This part takes an engine's torque, 2,220 N m with peaks of 2,440, from a pack of thin steel discs into the shaft of a single-bearing alternator, and also centres the front of the rotor at 1,500 rpm. The pack is 4.8 mm thick, has a 130 mm bore and is clamped against the part by eight M16 bolts on a 175 mm circle, which reach 32 mm behind the pack. Measured back from the pack's rear face, the shaft's ground seat, 100.06 mm in diameter, runs from 4 mm to a shoulder at 130.6 mm, with a key 28 mm wide that stands 6 mm proud. It runs in the alternator's cooling air, and 200 are needed a year.

The form is a wide flange on a long, narrower boss. Cut from solid 220 mm bar, 60% would become chips, so it is sand cast in ductile iron, which bears the tension of a shrink fit better than grey iron.

- **Shaft:** the bore is 100 mm, 0.06 mm under the seat. With a 152 mm boss that gives about 30 N/mm² of pressure. Over 120 mm of contact, friction holds 0.15 x 30 x π x 100 x 120 x 50 = 8.5 kN m, over three times the peak. The key is a reserve; its slot is 6.4 mm deep, so the key doesn't touch the bottom.
- **Discs:** a 129.9 mm pilot, as long as the pack is thick, centres them. Bore, pilot and disc face are turned in one chucking, so the rotor runs true. In a plain corner between pilot and disc face a turning tool leaves a radius of about 0.4 mm, and with only 0.05 mm of play all round the first disc would ride up on it and stand 0.2 mm off the face. So the disc face has a groove 2 mm wide and 0.5 mm deep, right round the pilot, which keeps that radius below the face.
- **Flange:** 220 mm across and 35.6 mm thick, tapped right through, it takes the bolts' full 32 mm, twice their diameter.

A 5 mm fillet joins flange and boss. The finished hub is blackened.

The model, in build123d:

```python
"""Drive hub. x runs back along the shaft's axis; the rear face of the disc pack is at x = HUB_X, which is -20.6."""

import math
from build123d import *

UP = (0, 0, 1)
AFT = (1, 0, 0)
FAR = (0, 1, 0)
DISC_X = -25.4
DISC_T = 1.2
DISCS = 4
HUB_CIRCLE = 175
HUB_PILOT = 130
HUB_D, HUB_BOSS, HUB_BACK, HUB_BOLTS, HUB_ROOT = 220, 152, 15, 8, 5
HUB_GROOVE = (2, 0.5)  # in the disc face, round the pilot: width, depth
HUB_X = DISC_X + DISCS * DISC_T
BLOWER_X = 110
SEATS = {"hub": 100, "blower": 110, "core": 120, "exciter": 95, "rectifier": 85}
KEY = (28, 16)
KEY_DEPTHS = (10, 6.4)
CUT = Mode.SUBTRACT


def outline(*corners):
    """A polygon; a third number rounds that corner."""
    with BuildSketch() as sketch:
        turn = sum(a[0] * b[1] - a[1] * b[0] for a, b in zip(corners, corners[1:] + corners[:1]))
        Polygon(*[c[:2] for c in corners][::1 if turn > 0 else -1], align=None)
        for radius in sorted({c[2] for c in corners if len(c) > 2}):
            spots = [Vector(c[:2]) for c in corners if c[2:] == (radius,)]
            fillet([v for v in sketch.vertices() if any((Vector(v) - s).length < 1e-4 for s in spots)], radius)
    return sketch.sketch


def rounds(centres, diameter, bore=0):
    with BuildSketch() as sketch:
        with Locations(*centres):
            Circle(diameter / 2)
            if bore:
                Circle(bore / 2, mode=CUT)
    return sketch.sketch


def oblong(u0, u1, v0, v1, radius=0, rim=0):
    """A rectangle with round corners; with a rim, a frame of that width."""
    with BuildSketch() as sketch:
        with Locations(((u0 + u1) / 2, (v0 + v1) / 2)):
            for inset, mode in ((0, Mode.ADD), (rim, CUT))[:2 if rim else 1]:
                size = abs(u1 - u0) - 2 * inset, abs(v1 - v0) - 2 * inset
                if radius > inset:
                    RectangleRounded(*size, radius - inset, mode=mode)
                else:
                    Rectangle(*size, mode=mode)
    return sketch.sketch


def polar(radius, degrees, centre=(0, 0)):
    return centre[0] + radius * math.cos(math.radians(degrees)), centre[1] + radius * math.sin(math.radians(degrees))


def circle_of(diameter, count, centre=(0, 0)):
    """Places on a bolt circle, astride the centre line."""
    return [polar(diameter / 2, (k + 0.5) * 360 / count, centre) for k in range(count)]


def prism(axis, sketch, start, end, mode=Mode.ADD):
    plane, way = {"X": (Plane.YZ.offset(start), AFT), "Y": (Plane.XZ.offset(-start), FAR), "Z": (Plane.XY.offset(start), UP)}[axis]
    return extrude(plane * sketch, amount=end - start, dir=way, mode=mode)


def block(x0, x1, y0, y1, z0, z1, mode=Mode.ADD):
    return prism("Z", oblong(x0, x1, y0, y1), z0, z1, mode)


def holes(axis, centres, diameter, start, end):
    prism(axis, rounds(centres, diameter), start, end, CUT)


def turned(axis, *profile, mode=Mode.ADD):
    """A solid of revolution about an axis through the origin, from corners (along, radius)."""
    plane, about = {"X": (Plane.XY, Axis.X), "Y": (Plane.YZ, Axis.Y), "Z": (Plane.ZX, Axis.Z)}[axis]
    revolve(plane * outline(*profile), about, mode=mode)


def keyway(diameter, x0, x1):
    block(x0, x1, -KEY[0] / 2, KEY[0] / 2, 0, diameter / 2 + KEY_DEPTHS[1], CUT)


bore, pilot, rim, boss = SEATS["hub"] / 2, HUB_PILOT / 2 - 0.05, HUB_D / 2, HUB_BOSS / 2
with BuildPart() as part:
    turned("X", (DISC_X + 1, bore), (DISC_X, bore + 1), (DISC_X, pilot - 0.5), (DISC_X + 0.5, pilot),
           (HUB_X + HUB_GROOVE[1], pilot), (HUB_X + HUB_GROOVE[1], pilot + HUB_GROOVE[0]), (HUB_X, pilot + HUB_GROOVE[0]), (HUB_X, rim - 1),
           (HUB_X + 1, rim), (HUB_BACK - 1, rim), (HUB_BACK, rim - 1),
           (HUB_BACK, boss, HUB_ROOT), (BLOWER_X - 1, boss), (BLOWER_X, boss - 1), (BLOWER_X, bore + 1), (BLOWER_X - 1, bore))
    keyway(SEATS["hub"], DISC_X, BLOWER_X)
    holes("X", circle_of(HUB_CIRCLE, HUB_BOLTS), 16, HUB_X, HUB_BACK + HUB_ROOT)

result = part.part
```
